- Holds the foot or the head of a lantern's side pane against the body's wall. Four a lantern, 2,400 a year.
- Datum: the wall's inner face, at the pane's centreline.
- The pane is 80 mm wide, but may come 1.5 mm wider, and weighs 0.27 kg. Rubber makes it 6 mm thick, 3 mm of that glass, and adds 1.5 mm at each edge.
- The rubber covers at least the zone from 4 to 7.4 mm off the floor or ceiling plate.
- That plate has two M3 threads, 50 mm apart, 20.5 mm from the datum face. Beyond 30 mm it must stay open for air.
- The front pane's rubber lies 43.5 mm forward of the centreline, and a steel back 45 mm behind it.
- When the body is off the wall and tipped, the pane mustn't slide forward or back.
- No steel may touch glass.

Two jobs: press the pane to the wall, and stop it sliding along the wall. One folded piece of 1.21 mm steel does both, laser cut, bent, tumbled and powder coated.

The foot is 70 mm long and 21 mm wide, so it ends 26.5 mm from the wall, clear of the air holes. Its holes are 15 mm behind the lip's face. That puts the lip 5.5 mm from the wall and squeezes the 6 mm pane and rubber by 0.5 mm. The strip goes in tilted, and its screws lever the 9 mm lip into the rubber as they draw the foot flat.

At each end the lip runs on into a claw folded toward the wall. The claws are 84.6 mm apart inside: a pane of 81.5 mm with its rubber is 84.5 and just goes in, the rubber giving way for the paint. They reach 4.6 mm past the lip, beyond the glass, and stop 0.9 mm from the wall. Over the claws the strip is 87 mm, so its front end also backs the front pane's corner.

CAD program (FreeCAD, mm):

```python
"""Side retainer. Its lip runs on as claws round both edges of the pane, which so stays in when the body is off the wall.

The origin is on the plate at the pane's centreline, 5.5 mm in from the body's wall; y points away from that wall.
"""

import math

import FreeCAD as App
import Part
from FreeCAD import Vector

THIN = 1.21
RETAINER_L, RETAINER_W, RETAINER_H = 70, 21, 9
RETAINER_PITCH, RETAINER_HOLE_Y = 50, 15
SIDE_RETAINER_L, CLAW_L, CLAW_UP = 87, 5.8, 3  # over its two claws; their length, and their height off the plate
M3_CLEAR = 3.4
RETAINER_HOLES = [(s * RETAINER_PITCH / 2, RETAINER_HOLE_Y) for s in (-1, 1)]


def fillet_bends(box, radius):
    """Fillet the edges whose middle is on the x axis."""
    bends = [e for e in box.Edges if math.hypot(e.CenterOfMass.y, e.CenterOfMass.z) < 1e-6]
    return box.makeFillet(radius, bends)


def folded_u(width, depth, length, t):
    """Sheet on z = 0, centred, with both its x edges folded up."""
    inside = Part.makeBox(width - 2 * t, length, depth, Vector(t - width / 2, -length / 2, 0))
    inside = fillet_bends(inside, t).translated(Vector(0, 0, t))
    outside = Part.makeBox(width, length, depth, Vector(-width / 2, -length / 2, 0))
    return fillet_bends(outside, 2 * t).cut(inside)


def make_retainer():
    """An angle along x. It goes in tilted; as its screws draw the foot flat, the lip presses the pane's rubber at y = 0."""
    box = Part.makeBox(RETAINER_L, RETAINER_W, RETAINER_H, Vector(-RETAINER_L / 2, 0, 0))
    inside = fillet_bends(box, THIN).translated(Vector(0, THIN, THIN))
    angle = fillet_bends(box, 2 * THIN).cut(inside)
    holes = [Part.makeCylinder(M3_CLEAR / 2, RETAINER_H, Vector(x, y, 0)) for x, y in RETAINER_HOLES]
    return angle.cut(holes)


claws = folded_u(SIDE_RETAINER_L, CLAW_L, RETAINER_H - CLAW_UP, THIN)
claws = claws.rotated(Vector(0, 0, 0), Vector(1, 0, 0), 90)
claws = claws.translated(Vector(0, THIN, (RETAINER_H + CLAW_UP) / 2))
retainer = make_retainer().fuse(claws).removeSplitter()

result = retainer
Part.show(result)
```
